A bevel pinion in a robot's wrist needs a carrier for its two bearings that can be built up on the bench and slid in from behind. All distances run backwards from the wrist centre.

The bearings are angular-contact, 45 x 68 x 12. The front one lies at 48 to 60 mm and goes in from the front; the rear one lies at 127 to 139 mm and goes in from the back. A wave spring 2.6 mm high follows it. Behind that turns a 55 mm sleeve.

The iron housing offers an 80 mm H7 bore from 194 to 262 mm, then a recess 100 mm across up to its rear face at 270 mm. A reducer is bolted flat on that face and must not rest on your part. In front of 194 mm the cavity is cast, 83 mm wide. The pinion carries 60 N m at peak on a mean radius of 33 mm, at 1,240 rpm in grease. 2,000 a year.

At peak the teeth push with 60 / 0.033 = 1,800 N, ahead of the front bearing. What matters is that both bearing seats are in line with each other and with the housing, so all three seats are ground on one piece.

It is turned from C45 tube, 222 mm long. The only fit outside is 80.03 mm from 200 to 262 mm, a light press in the housing. Forward of that it drops to 78 mm, so it passes the bore freely and clears the rough cavity by 2.5 mm all round.

Inside, both seats are 67.98 mm. Between them the bore narrows to 62 mm, which leaves a shoulder for each bearing: the front one pushes back on it, the rear one forwards. Behind the rear seat the bore opens to 70 mm, so the bearing slides in easily and the sleeve turns free.

A 99 mm flange sets the depth. It ends 0.2 mm below the housing's face, so the reducer seats on iron.

The part in CadQuery (millimetres):

```python
"""Pinion cartridge."""

import cadquery as cq

FOREARM_LENGTH = 1280
LEAD_IN = 0.5
TIGHT = 0.02
J4_RIM = (16, 50)
FOREARM_END = -960
WRIST_BACK = -FOREARM_LENGTH - FOREARM_END + J4_RIM[1]
J5_PINION_SEATS = (48, 127)
CARTRIDGE_D, CARTRIDGE_FLANGE = 80, (100, 8)

start, end = J5_PINION_SEATS[0], -WRIST_BACK - 0.2
flange_back = -WRIST_BACK - CARTRIDGE_FLANGE[1]

body_r = 78 / 2
register_r = (CARTRIDGE_D + 0.03) / 2
flange_r = (CARTRIDGE_FLANGE[0] - 1) / 2
seat_r = (68 - TIGHT) / 2
shoulder_r = 62 / 2
bore_r = 70 / 2

# Corners (r, z), with a lead-in on each edge that stands out
outside = [
    (body_r - LEAD_IN, start),
    (body_r, start + LEAD_IN),
    (body_r, -WRIST_BACK - 70),
    (register_r, -WRIST_BACK - 70),
    (register_r, flange_back),
    (flange_r - LEAD_IN, flange_back),
    (flange_r, flange_back + LEAD_IN),
    (flange_r, end - LEAD_IN),
    (flange_r - LEAD_IN, end),
]
inside = [
    (seat_r + LEAD_IN, start),
    (seat_r, start + LEAD_IN),
    (seat_r, 60),
    (shoulder_r + LEAD_IN, 60),
    (shoulder_r, 60 + LEAD_IN),
    (shoulder_r, J5_PINION_SEATS[1] - LEAD_IN),
    (shoulder_r + LEAD_IN, J5_PINION_SEATS[1]),
    (seat_r, J5_PINION_SEATS[1]),
    (seat_r, 141),
    (bore_r, 141),
    (bore_r, end - LEAD_IN),
    (bore_r + LEAD_IN, end),
]

result = (
    cq.Workplane("XZ")
    .polyline(outside + inside[::-1])
    .close()
    .revolve(360, (0, 0, 0), (0, 1, 0))
)
```
